This part joins two fibre-optic plugs through a vacuum flange and houses the fibre between them. Datum is the flange's air face, plus toward vacuum.

- **Flange:** 9.5 mm bore from 0 to +11.5, laser welded on the vacuum side.
- **Plugs:** they seat at −12.7 and +25.4. Each has a 4.6 mm neck and a 3.67 mm spigot reaching 7.4 mm inward. Both are laser welded. Only the vacuum one must be gas-tight.
- **Nuts:** one rides on each plug's neck, with a 4.85 mm hole in its back. Your part must stop it from sliding off inward.
- **Fibre:** it bows 1.7 mm off the axis and is 0.25 mm thick.

The inside must stay at air pressure, so that test helium reaches the seal in the vacuum plug. Expect 100 N of cable pull and 30 N sideways at a plug tip, 15.6 mm beyond either seat. Bakes reach 250 °C. Yearly need: 300.

One straight 3.7 mm bore, reamed through, takes both spigots with 0.03 mm of play and leaves the bowed fibre just clear. The part is turned from 304, which welds without filler and needs no coating in vacuum.

The tube is 6.35 mm across. A 30 N knock acts up to 28.8 mm from the boss, which gives 864/22.2 = 39 MPa at its root. The boss is 9.47 mm across and 12.2 mm long, so it stands 0.7 mm out of the flange bore for the weld.

At the vacuum end the tube narrows to 4.6 mm for 1.3 mm. That leaves a 0.45 mm wall, 0.35 mm at the chamfered seam, flush with the plug, to fuse gas-tight. The 45° cone behind it stops the nut. The air end keeps its full width, and its end face is the stop.

The vacuum seam, not the boss, is the weakest section. It measures 4.6 mm outside and 3.9 mm inside, and the 30 N knock acts 15.6 mm away, which gives 468/4.62 = 101 MPa. A 100 N pull adds 100/4.67 = 21 MPa. Together that is 60% of the 205 MPa at which annealed 304 yields, provided that the weld fuses the full 0.35 mm.

A 0.8 mm vent through one wall sits at −3.8, outside the flange and 1.1 mm clear of the spigot's end.

The model, in FreeCAD:

```python
"""Shell. The boss's air face on z = 0, vacuum end up."""

import math

import FreeCAD as App
import Part
from FreeCAD import Vector

FLANGE_BORE = 9.5
EDGE = 0.15  # edge break
WELD_PLAY = 0.03  # slip fit of the laser-welded seats
SHELL_D, SHELL_BORE, SHELL_CHAMFER = 6.35, 3.7, 0.4
SHELL_AIR, SHELL_VACUUM = 12.7, 25.4  # its ends, from the flange's air face
BOSS_D, BOSS_L, BOSS_FILLET = FLANGE_BORE - WELD_PLAY, 12.2, 0.2
WELD_NECK_L = 1.3
SEAT_CHAMFER = 0.1  # clears the radius at a spigot's root, so that the weld seam shuts
VENT_D = 0.8
VENT_AT = 3.8
NECK_D = 4.6


def at(d, z):
    """Point of the half section, from its diameter and z."""
    return Vector(0, d / 2, z)


neck = SHELL_VACUUM - WELD_NECK_L
outline = Part.makePolygon([
    at(SHELL_D + 2 * BOSS_FILLET, 0),
    at(BOSS_D - 2 * EDGE, 0),
    at(BOSS_D, EDGE),
    at(BOSS_D, BOSS_L),
    at(SHELL_D, BOSS_L),
    at(SHELL_D, neck - (SHELL_D - NECK_D) / 2),
    at(NECK_D, neck),
    at(NECK_D, SHELL_VACUUM),
    at(SHELL_BORE + 2 * SEAT_CHAMFER, SHELL_VACUUM),
    at(SHELL_BORE, SHELL_VACUUM - SEAT_CHAMFER),
    at(SHELL_BORE, -SHELL_AIR + SEAT_CHAMFER),
    at(SHELL_BORE + 2 * SEAT_CHAMFER, -SHELL_AIR),
    at(SHELL_D - 2 * SHELL_CHAMFER, -SHELL_AIR),
    at(SHELL_D, -SHELL_AIR + SHELL_CHAMFER),
    at(SHELL_D, -BOSS_FILLET),
])
inset = BOSS_FILLET * (1 - math.sqrt(0.5))  # from the corner to the middle of the fillet
fillet = Part.Arc(at(SHELL_D, -BOSS_FILLET),
                  at(SHELL_D + 2 * inset, -inset),
                  at(SHELL_D + 2 * BOSS_FILLET, 0)).toShape()
section = Part.Face(Part.Wire(outline.Edges + [fillet]))
shell = section.revolve(Vector(0, 0, 0), Vector(0, 0, 1), 360)

# vent: the inside stays at air pressure
vent = Part.makeCylinder(VENT_D / 2, SHELL_D, Vector(0, 0, -VENT_AT), Vector(1, 0, 0))

result = shell.cut(vent)
Part.show(result)
```
